A small push button releases a power supply from its bay; the finger presses it sideways, to the left, with up to 15 N. It also has to act as an interlock: while the mains plug is in, it must not move more than 2 mm.

Datum, mm: x right of centre, y behind the face, z above the underside. The plug is 27 wide and 22 high, centred at x 15.3, z 21.9, and covers the whole depth of the button. The case's right side is at x 41.25 and must not be passed. The button goes on a steel prong from the front: 0.91 thick at x 34.8, 10 high about z 19, from y −8 to its tip at −19. The prong has a slot 1.35 high along its middle from y −9.3 to the tip, and a barb on its lower edge, 0.6 deep, whose square end faces rearward at y −10.5. Air up to 60 °C (45 °C into the supply's rear, 15 K warmer out of the vents in the face, some of them just above the button), next to mains parts. 100,000 a year, fitted by hand without tools.

The interlock sets the width. The plug's side is at x 28.8, so a button from x 29.8 to 41.2 leaves 1 mm of movement and stays inside the case's side.

It is injection moulded in flame-retardant PC-ABS and cored from the rear, which keeps the walls near 1.7 mm and hides the opening. Ribs in the pocket hold the prong on both faces, so the button cannot tip when pressed off centre. A web 1.3 mm high runs through the prong's slot and keeps the button from tipping up or down.

For fitting without tools, two slits in the underside free a sprung finger 4.2 mm wide with an eye in it. The barb's ramp pushes the finger down, and its square end then catches in the eye.

Three grooves, 0.6 mm deep, give grip on the pressed side. They run vertically, along the mould's pull, so they need no slide. The outside has 0.7° of draft.

CAD program (FreeCAD, mm):

```python
"""Button."""

import math

import FreeCAD as App
import Part
from FreeCAD import Vector

LATCH_T = 0.91
LATCH_Z = 19
TONGUE_X = 34.8
TONGUE_TIP = -19
PRONG_H = 10
BARB_Y = -10.5
FORK_W, FORK_END = 1.35, -9.3  # the prong straddles a web in the button, so that this cannot tip
BUTTON_X, BUTTON_W, BUTTON_H, BUTTON_FRONT, BUTTON_BACK, BUTTON_WALL = 35.5, 11.4, 13.4, -21, -8, 1.6
GROOVE_PITCH, GROOVE_DEPTH = 3, 0.6
BUTTON_LOW, POCKET_END = LATCH_Z - BUTTON_H / 2, TONGUE_TIP - 0.2


def button_pocket():
    """Two ribs on either side hold the latch's prong, and a web runs through its fork."""
    inside = BUTTON_W - 2 * BUTTON_WALL - 0.8
    depth = BUTTON_BACK - POCKET_END

    def section(y, grow):
        """Upper half of the pocket at y, above the web, with its outline moved out by grow."""
        x0, x1 = BUTTON_X - 0.3 - inside / 2 - grow, BUTTON_X - 0.3 + inside / 2 + grow
        t0, t1 = TONGUE_X - (LATCH_T + 0.03) / 2 - grow, TONGUE_X + (LATCH_T + 0.03) / 2 + grow
        web, top = LATCH_Z + (FORK_W - 0.05) / 2 - grow, LATCH_Z + (PRONG_H + 0.05) / 2 + grow
        rib0, rib1 = LATCH_Z + 3.1 - 0.6 + grow, LATCH_Z + 3.1 + 0.6 - grow
        points = [(x0, web), (x1, web), (x1, rib0), (t1, rib0), (t1, rib1), (x1, rib1),
                  (x1, top), (x0, top), (x0, rib1), (t0, rib1), (t0, rib0), (x0, rib0)]
        return Part.makePolygon([Vector(x, y, z) for x, z in points + points[:1]])

    upper = Part.makeLoft([
        section(POCKET_END, 0),
        section(BUTTON_BACK, depth * math.tan(math.radians(0.55))),
    ], True)
    lower = upper.mirror(Vector(0, 0, LATCH_Z), Vector(0, 0, 1))
    root_depth = BUTTON_BACK - FORK_END + 0.3
    root = Part.makeBox(  # clears the fork's root and the tongue's bend
        inside, root_depth, PRONG_H - 2,
        Vector(BUTTON_X - 0.3 - inside / 2, BUTTON_BACK - root_depth, LATCH_Z - (PRONG_H - 2) / 2))
    return upper.multiFuse([lower, root])


left, right = BUTTON_X - BUTTON_W / 2, BUTTON_X + BUTTON_W / 2
draft = math.tan(math.radians(0.7))


def groove(y):
    """Grip groove from y on, widening upwards with the draft, with cones along its two inner corners."""
    points = [Vector(right - depth, y + dy, BUTTON_LOW)
              for depth, dy in ((-GROOVE_DEPTH, -0.5), (GROOVE_DEPTH, 0.5), (GROOVE_DEPTH, 1.4), (-GROOVE_DEPTH, 2.4))]
    height = BUTTON_H + 1
    up = Vector(0, 0, height)

    def triangle(point, out):
        """Upright triangle that widens from point towards out."""
        return Part.Face(Part.makePolygon([point, point + up, point + up + out, point]))

    parts = []
    outs = []
    for start, end in zip(points, points[1:]):
        along = end - start
        out = Vector(-along.y, along.x, 0).normalize() * (height * draft)
        parts.append(triangle(start, out).extrude(along))
        outs.append(out)
    for point, before, after in zip(points[1:], outs, outs[1:]):
        angle = math.degrees(before.getAngle(after))
        parts.append(triangle(point, after).revolve(point, Vector(0, 0, 1), angle))
    return Part.Face(Part.makePolygon(points + points[:1])).extrude(up).multiFuse(parts)


inset = BUTTON_H * draft
button = Part.makeWedge(  # lies on its back, with its height along y
    left, BUTTON_LOW, -BUTTON_BACK - 1, -BUTTON_BACK - 1 + inset, left + inset,
    right, BUTTON_LOW + BUTTON_H, -BUTTON_FRONT, -BUTTON_FRONT - inset, right - inset,
).rotated(Vector(0, 0, 0), Vector(1, 0, 0), 90)
top_edges = [e for e in button.Edges if abs(e.CenterOfMass.z - BUTTON_LOW - BUTTON_H) < 1e-4]
button = button.makeFillet(1.3, [min(top_edges, key=lambda e: e.CenterOfMass.y)])
for k in range(3):
    button = button.cut(groove(BUTTON_FRONT + 2 + GROOVE_PITCH * k))

behind = Part.makeBox(
    2 * BUTTON_W, 2, 2 * BUTTON_H,
    Vector(BUTTON_X - BUTTON_W, BUTTON_BACK, LATCH_Z - BUTTON_H))

# sprung finger with an eye for the barb
finger = [
    Part.makeBox(1, BUTTON_BACK - POCKET_END, BUTTON_WALL + 0.3,
                 Vector(TONGUE_X + x - 0.5, POCKET_END + 1, BUTTON_LOW))
    for x in (-2.6, 2.6)
]
finger.append(Part.makeBox(
    LATCH_T + 0.4, 3.6, BUTTON_WALL + 0.3,
    Vector(TONGUE_X - (LATCH_T + 0.4) / 2, BARB_Y - 1.7 - 3.6 / 2, BUTTON_LOW)))

result = button.cut(behind).cut(button_pocket())
for slot in finger:
    result = result.cut(slot)
Part.show(result)
```
